- This hub joins a track's driving wheel to its shaft. The wheel must come off outward while shaft and hub stay in place.
- Datum: middle of the wheel's web, plus is outward, mm.
- Shaft: 9.98 across, with a flat 4 from its axis, centred at 5.5.
- Wheel: plastic web from -2 to 2, bore 22.4, four 3.4 holes on a 15 radius. Windows in the web begin at radius 21.
- Bearing housings, 35 across, stand still at -10 and 10.
- Torque: 3.8 N·m at stall.
- 20 a year.

Because the wheel leaves outward, the flange sits behind its web, from -6 to -2 mm, and the screws enter from outside. Everything ahead of the flange must pass the wheel's 22.4 mm bore, so the body is 22 mm across.

It is turned from 6061 bar and reamed to 10 mm. At 18 mm long it leaves 1 mm to each housing.

The flange is 38 mm across, which stays inside the web's windows, and 4 mm thick, enough for four M3 threads. At stall each screw carries 3.8 / 0.015 / 4 = 63 N.

An M4 set screw stands on the shaft's flat. The wall is 6 mm thick, and a 6 mm screw ends 10 mm from the axis, 1 mm under the surface, so the wheel slides over it.

The part in CadQuery (millimetres):

```python
"""Drive hub. Its origin is the middle of the wheel's web, but z points inward, so places along the shaft have the opposite sign to the brief's."""

import cadquery as cq

LEAD_IN = 0.3
WHEEL_WEB = 4
HUB_D, HUB_FLANGE_D, HUB_FLANGE_T, HUB_BOLT_R = 22, 38, 4, 15
DRIVE_HUB_L = 18
HUB_SET_Z = -5.5
SHAFT_BODY_D = 10
HUB_FLANGE_Z = (WHEEL_WEB / 2, WHEEL_WEB / 2 + HUB_FLANGE_T)

flange = cq.Workplane("XY", origin=(0, 0, HUB_FLANGE_Z[0])).circle(HUB_FLANGE_D / 2).extrude(HUB_FLANGE_T)
shaft_bore = cq.Workplane("XY", origin=(0, 0, -DRIVE_HUB_L / 2)).circle(SHAFT_BODY_D / 2).extrude(DRIVE_HUB_L)
hub_bolts = (
    cq.Workplane("XY", origin=(0, 0, HUB_FLANGE_Z[0]))
    .polarArray(HUB_BOLT_R, 45, 360, 4)
    .circle(3 / 2)
    .extrude(HUB_FLANGE_T)
)
set_screw = cq.Workplane("YZ", origin=(0, 0, HUB_SET_Z)).circle(4 / 2).extrude(HUB_D / 2)

hub = (
    cq.Workplane("XY", origin=(0, 0, -DRIVE_HUB_L / 2))
    .circle(HUB_D / 2)
    .extrude(DRIVE_HUB_L)
    .union(flange)
    .cut(shaft_bore)
    .faces("<Z or >Z")
    .edges()
    .chamfer(LEAD_IN)
    .cut(hub_bolts)
    .cut(set_screw)
)

result = hub
```
